At up to 33,300 rpm, this pinion takes a small servo motor's torque, 18.8 mN m at stall, into the first wheel of a gear train. It sits on the shaft's tip, 1.2 mm across and 1.5 mm long with a flat 0.1 mm deep, above a 1.5 mm shoulder. Measured from that shoulder, the wheel lies between 0.4 and 1.4 mm; it has 50 teeth of module 0.3, 20° pressure angle, shift −0.55 and a 15.25 mm tip circle, stands 8.7 mm away and must turn 6.25 times slower. The pinion runs greased in a hole 4 mm across. The shop cannot grind or hone bores this small, and 5,000 are needed a year.

A ratio of 6.25 to a 50-tooth wheel leaves 8 teeth. At 20° so few would be undercut without a shift of at least 0.53; +0.55 avoids that and cancels the wheel's shift, so the centres stay at 8.7 mm.

The root circle is then 1.98 mm. Round the 1.22 mm hole this leaves 0.38 mm of steel.

It is turned from stainless steel 420, broached for the flat, hobbed and hardened. The bore cannot be ground afterwards, so a press fit would be a gamble on so thin a wall. Instead the hole has 0.02 mm of play: the flat drives, and retaining compound fills the gap and holds the pinion on.

The teeth are 1.5 mm long and overlap the 1 mm wheel at both faces. A countersink at the lower end eases the pinion on to the shaft.

CAD program (FreeCAD, mm):

```python
"""Motor pinion."""

import FreeCAD as App
import Part
from FreeCAD import Vector
from math import acos, cos, pi, radians, sin, sqrt, tan

LEAD_IN = 0.3  # default chamfer at a seat's mouth; this pinion's countersink has 0.2
FAST_BACKLASH = 0.02
MOTOR_PINION = dict(module=0.3, teeth=8, shift=0.55, tip_d=3.2, pressure_angle=20, backlash=FAST_BACKLASH)
MOTOR_PINION_W = 1.5
MOTOR_PINION_PLAY, MOTOR_PINION_PILOT_D, MOTOR_PINION_SINK_D = 0.02, 1, 1.4
MOTOR_TIP_D = 1.2
MOTOR_FLAT_DEPTH = 0.1


def polar(radius, angle):
    return Vector(radius * cos(angle), radius * sin(angle), 0)


def spline(points):
    curve = Part.BSplineCurve()
    curve.interpolate(points)
    return curve.toShape()


def gear_outline(module, teeth, shift, tip_d, pressure_angle, backlash):
    """Involute teeth, one of them on +x."""
    pressure = radians(pressure_angle)
    pitch_r, tip_r = module * teeth / 2, tip_d / 2
    base_r, root_r = pitch_r * cos(pressure), pitch_r - module * (1.25 - shift)
    thickness = module * (pi / 2 + 2 * shift * tan(pressure)) - backlash

    def half_tooth(radius):
        roll = acos(min(base_r / radius, 1))
        return thickness / (2 * pitch_r) + tan(pressure) - pressure - tan(roll) + roll

    radii = [root_r + (tip_r - root_r) * k / 5 for k in range(6)]
    step = 2 * pi / teeth
    edges = []
    for middle in (k * step for k in range(teeth)):
        rising = [polar(r, middle - half_tooth(r)) for r in radii]
        falling = [polar(r, middle + half_tooth(r)) for r in reversed(radii)]
        next_root = polar(root_r, middle + step - half_tooth(root_r))
        edges += [
            spline(rising),
            Part.Arc(rising[-1], polar(tip_r, middle), falling[0]).toShape(),
            spline(falling),
            Part.Arc(falling[-1], polar(root_r, middle + step / 2), next_root).toShape(),
        ]
    return Part.Face(Part.Wire(edges))


def motor_tip_outline(play=0.0):
    """The tip of the motor shaft with its flat on +x, or with play the hole that takes it."""
    radius = (MOTOR_TIP_D + play) / 2
    flat_x = radius - MOTOR_FLAT_DEPTH
    flat_y = sqrt(radius**2 - flat_x**2)
    top, bottom = Vector(flat_x, flat_y, 0), Vector(flat_x, -flat_y, 0)
    arc = Part.Arc(top, Vector(-radius, 0, 0), bottom).toShape()
    flat = Part.LineSegment(bottom, top).toShape()
    return Part.Face(Part.Wire([arc, flat]))


def seat(x, z, d, depth, way, lead_in=LEAD_IN):
    """A round seat on the centre plane with a chamfered mouth at z, going up (way 1) or down (-1)."""
    mouth, axis = Vector(x, 0, z), Vector(0, 0, way)
    hollow = Part.makeCylinder(d / 2, depth, mouth, axis)
    return hollow.fuse(Part.makeCone(d / 2 + lead_in, d / 2, lead_in, mouth, axis))


part = gear_outline(**MOTOR_PINION).extrude(Vector(0, 0, MOTOR_PINION_W))
part = part.cut(motor_tip_outline(MOTOR_PINION_PLAY).extrude(Vector(0, 0, MOTOR_PINION_W)))
part = part.cut(seat(0, 0, MOTOR_PINION_PILOT_D, MOTOR_PINION_W, 1, (MOTOR_PINION_SINK_D - MOTOR_PINION_PILOT_D) / 2))

result = part.removeSplitter()
Part.show(result)
```
